A shoe for a paralysed foot in a leg brace needs a left half to its upper, six a year, which opens wide over the instep, leaves the toes in view and holds the foot's 1.2 kg while the leg swings. From the heel's centre on the shoe's underside, the bed is 19 mm thick and reaches 202 mm forward; its heel is round with a 28 mm radius, its sides spread by 4.3° each, and between 62 and 83 mm forward it becomes 13 mm narrower on each side. A rigid cup of 30 mm radius encloses the heel from outside, a soft collar is sewn inside the heel from 46 mm up, and the mirrored half meets this one behind the heel and is laced to it over the instep.

Between the bed's 28 mm and the cup's 30 mm there is room for 2 mm of leather. It is cut from hide and formed damp over the last, which gives it curves in two directions without seams.

- **Heel:** it wraps half of the heel and stands 72 mm high as far as 20 mm forward, which gives the collar 26 mm to be sewn to. Then it drops to 44 mm so that the foot can enter.
- **Instep:** the side rolls over at a 30 mm radius through 60° and ends in an 18 mm flap. Four 3 mm lace holes lie 8 mm from its edge.
- **Underside:** from 66 mm forward the lower edge curls under at a 16 mm radius, where the bed is narrower, and ends in a flat 12 mm margin. This is glued between the bed's cork and its 2 mm outsole, which goes on last. An edge that stops at the bed's side gives the glue only its 2 mm cut edge, and the pull of the laces can tear it off. The bed's designer is asked to pare the cork's underside by 2 mm for the margin, 14 mm in from each side, from 86 to 199 mm forward.
- **Toe:** the front edge runs back from 176 mm at the side to 144 mm at the flap, so the toes stay visible.

The model, in FreeCAD:

```python
"""Left quarter. The flat side's outer face is z = 0: x runs forward along it, y up from the shoe's underside, z into the shoe.
The heel's centre on the underside is at (0, 0, 30)."""

import math
import FreeCAD as App
import Part
from FreeCAD import Vector

LEATHER = 2
HEEL_R = 30
FLARE = 4.3
SANDAL_H = 72
HEEL_FRONT = 20


class Fold:
    def __init__(self, height, slope, radius, turn, flap, rear, toe, way):
        self.height = height
        self.slope = slope
        self.radius = radius
        self.turn = turn
        self.flap = flap
        self.rear = rear
        self.toe = toe
        self.way = way


INSTEP = Fold(height=47, slope=9, radius=30, turn=60, flap=18, rear=(22, 28, 50), toe=(178, 158, 140), way=1)
TUCK = Fold(height=18, slope=0, radius=16, turn=90, flap=12, rear=(66, 82, 98), toe=(177, 192, 199), way=-1)  # its flap is glued between outsole and cork
EYELETS = (66, 83, 100, 117)
EYELET_D = 3
EYELET_EDGE = 8


def lift(z):
    return App.Placement(Vector(0, 0, z), App.Rotation())


HEEL_PATH = ((89.5 - FLARE, HEEL_R - LEATHER), 0.01)


def fold_line(fold):
    """x runs along the line at which the leather leaves the flat side."""
    return App.Placement(Vector(0, fold.height, 0), App.Rotation(Vector(0, 0, 1), -fold.slope))


def fold_arc(fold):
    return math.radians(fold.turn) * (fold.radius - LEATHER / 2)


def fold_edge(fold, edge, s):
    """Along the fold, at the distance s across it: a parabola through the edge's three sizes."""
    t = s / (fold_arc(fold) + fold.flap)
    return edge[0] * (1 - t) * (1 - 2 * t) + 4 * edge[1] * t * (1 - t) + edge[2] * t * (2 * t - 1)


def fold_place(fold, s):
    """The leather's outer face at the distance s across the fold."""
    turn, beyond = fold.turn * min(s / fold_arc(fold), 1), max(s - fold_arc(fold), 0)
    bend = App.Placement(Vector(0, 0, 0), App.Rotation(Vector(1, 0, 0), fold.way * turn))
    return fold_line(fold) * lift(fold.radius) * bend * App.Placement(Vector(0, fold.way * beyond, -fold.radius), App.Rotation())


def fold_point(fold, along, s, depth=0.0):
    return fold_place(fold, s).multVec(Vector(along, 0, depth))


def quarter_wall():
    """The flat side, between the two folds."""
    throat, toe = (fold_point(INSTEP, edge[0], 0) for edge in (INSTEP.rear, INSTEP.toe))
    notch = TUCK.rear[0] - LEATHER
    return [
        Vector(0, LEATHER, 0),
        Vector(notch, LEATHER, 0),
        Vector(notch, TUCK.height, 0),
        Vector(TUCK.toe[0], TUCK.height, 0),
        Vector(toe.x, toe.y, 0),
        Vector(throat.x, throat.y, 0),
        Vector(HEEL_FRONT, throat.y, 0),
        Vector(HEEL_FRONT, SANDAL_H, 0),
        Vector(0, SANDAL_H, 0),
    ]


def make_quarter():
    def section(fold, s):
        first, last = (fold_edge(fold, edge, s) for edge in (fold.rear, fold.toe))
        points = [fold_point(fold, along, s, depth) for along, depth in ((first, 0), (last, 0), (last, LEATHER), (first, LEATHER))]
        return Part.makePolygon(points + points[:1])

    def loft(sections):
        return Part.makeLoft(sections, True, False, False, 8)

    points = quarter_wall()
    wall = Part.Face(Part.makePolygon(points + points[:1])).extrude(Vector(0, 0, LEATHER))
    rear = min(wall.Faces, key=lambda f: f.CenterOfMass.x)
    parts = [rear.revolve(Vector(0, 0, HEEL_R), Vector(0, 1, 0), HEEL_PATH[0][0])]
    for fold in (INSTEP, TUCK):
        parts.append(loft([section(fold, fold_arc(fold) * k / 6) for k in range(7)]))
        parts.append(loft([section(fold, fold_arc(fold) + fold.flap * k / 2) for k in range(3)]))
    quarter = wall.multiFuse(parts).removeSplitter()

    s = fold_arc(INSTEP) + INSTEP.flap - EYELET_EDGE
    axis = fold_place(INSTEP, s).Rotation.multVec(Vector(0, 0, 1))
    for along in EYELETS:
        base = fold_point(INSTEP, along, s, -1.5 * LEATHER)
        quarter = quarter.cut(Part.makeCylinder(EYELET_D / 2, 3 * LEATHER, base, axis))
    return quarter


result = make_quarter()
Part.show(result)
```
